The bottom block of a 6 t hoist is made of two iron halves, bolted together round a chain wheel. This part carries the wheel. Distances are from the joint between the halves.

- Load: 58.9 kN across the axle, 73.6 kN at proof load.
- The wheel turns on two lined bushes, 25 mm bore and 20 mm long, from 0.5 to 20.5 mm on each side of the joint.
- Each half has a flat pad at 21.5 mm and a blind 25 mm bore that goes on to 33.5 mm.
- The axle must not turn or creep in the block.
- It has to bring the two halves into line, and the block must still come apart for service.
- Slow turning, outdoors, little grease. 2,000 a year.

One plain pin can do all three jobs if its two ends have different fits. The lower 12 mm is ground to 25.03 mm and pressed into one half, which stops it turning. The rest is 24.95 mm: it runs in the bushes and slides into the other half, which it locates but lets go of at service.

With each bush's load centred 10.5 mm from the joint and each seat at 27.5 mm, the bending moment is 29.45 kN x 17 mm = 500 N m, or 326 MPa, and 408 MPa at proof load. So it is 42CrMo4, turned from bar and hardened to 48 HRC, which also suits the bushes. They see 59 MPa. The seats in the iron see up to 112 MPa, at the loose end, where the end gap and the chamfer leave 10.5 mm of the 12 mm to bear.

It is 66.5 mm long, 0.5 mm less than the two bores together, so the halves close on their joint and not on the axle. Both ends have a 1 mm chamfer.

The model, in FreeCAD:

```python
"""Idler axle. Its lower end is pressed into one half of the block; the other half is located on its upper end."""

import FreeCAD as App
import Part
from FreeCAD import Vector

JOURNAL = 25
RUN = 0.05
IDLER_PAD = 21.5
AXLE_SEAT = 12
AXLE_TIGHT = 25.03

AXLE_END = IDLER_PAD + AXLE_SEAT

r, tight, top = (JOURNAL - RUN) / 2, AXLE_TIGHT / 2, AXLE_END - 0.5

profile = Part.makePolygon(
    [
        Vector(0, 0, -AXLE_END),
        Vector(tight - 1, 0, -AXLE_END),
        Vector(tight, 0, 1 - AXLE_END),
        Vector(tight, 0, -IDLER_PAD),
        Vector(r, 0, -IDLER_PAD),
        Vector(r, 0, top - 1),
        Vector(r - 1, 0, top),
        Vector(0, 0, top),
        Vector(0, 0, -AXLE_END),
    ]
)

result = Part.Face(profile).revolve(Vector(0, 0, 0), Vector(0, 0, 1), 360)
Part.show(result)
```
